Two ball bearings carry a turning body on a fixed upright spindle. This part holds their inner rings apart. Heights count up from the lower bearing's top face.

- Lower bearing 30 × 55 × 13, inner ring 38 mm across its shoulder; top face at 0.
- Upper bearing 30 × 47 × 9, inner ring 36 mm across; underside at 31 mm.
- Spindle 30 mm in diameter. Its tip is 25 mm and widens over a 4 mm taper.
- The body's bore, 49 mm, turns round this part from 0 to 30 mm.
- Assembly: upper bearing, this part, lower bearing, and last the spindle, pushed up blind. The spindle must find its way without a tool.
- Clamping force from the spindle's nut: allow 5 kN.
- Sealed, lightly greased space. Yearly need: 2,000.

Length is fixed at 31 mm, and the ends may touch only the inner rings. A 35 mm outside stays within both shoulders, and a 30.1 mm bore slides on the spindle. The smaller end face, after its broken edges, has about 189 mm², so 5 kN gives 26 MPa. That is low for free-cutting steel, which turns quickly from tube.

A plain sleeve could slip 7 mm sideways in the 49 mm bore and block the spindle. A collar 47.6 mm across limits that to 0.7 mm, well within what the 25 mm tip can catch. The collar is 3 mm wide and starts 3 mm above the lower end, clear of the lower bearing's turning outer ring. In service it keeps 0.7 mm from the body.

Both ends are turned, and the steel is blackened against rust in store.

The part in CadQuery (millimetres):

```python
"""Inner spacer."""

import cadquery as cq

PAN_BEARING = (30, 55, 13)
PAN_BEARING_Z, TOP_BEARING_Z = 81, 125
TOP_SHOULDER = 35
SPACER_COLLAR = (47.6, 3)


def turned(profile):
    """A solid of revolution about z, from its corners (radius, z)."""
    return cq.Workplane("XZ").polyline(profile).close().revolve(360, (0, 0, 0), (0, 1, 0))


PAN_SEAT_TOP = PAN_BEARING_Z + PAN_BEARING[2]
INNER_SPACER = (PAN_BEARING[0] + 0.1, TOP_SHOULDER, TOP_BEARING_Z - PAN_SEAT_TOP)  # bore, outside, length


def inner_spacer_profile():
    """The inner spacer's outside, from its lower end."""
    r, length, collar, low = INNER_SPACER[1] / 2, INNER_SPACER[2], SPACER_COLLAR[0] / 2, SPACER_COLLAR[1]
    return [(r, 0), (r, low), (collar, low), (collar, 2 * low), (r, 2 * low), (r, length - 0.3), (r - 0.3, length)]


outside = inner_spacer_profile()
bore = INNER_SPACER[0]

r, low, high = bore / 2, outside[0][1], outside[-1][1]

result = turned([(r, low + 0.3), (r + 0.3, low), *outside, (r + 0.3, high), (r, high - 0.3)])
```
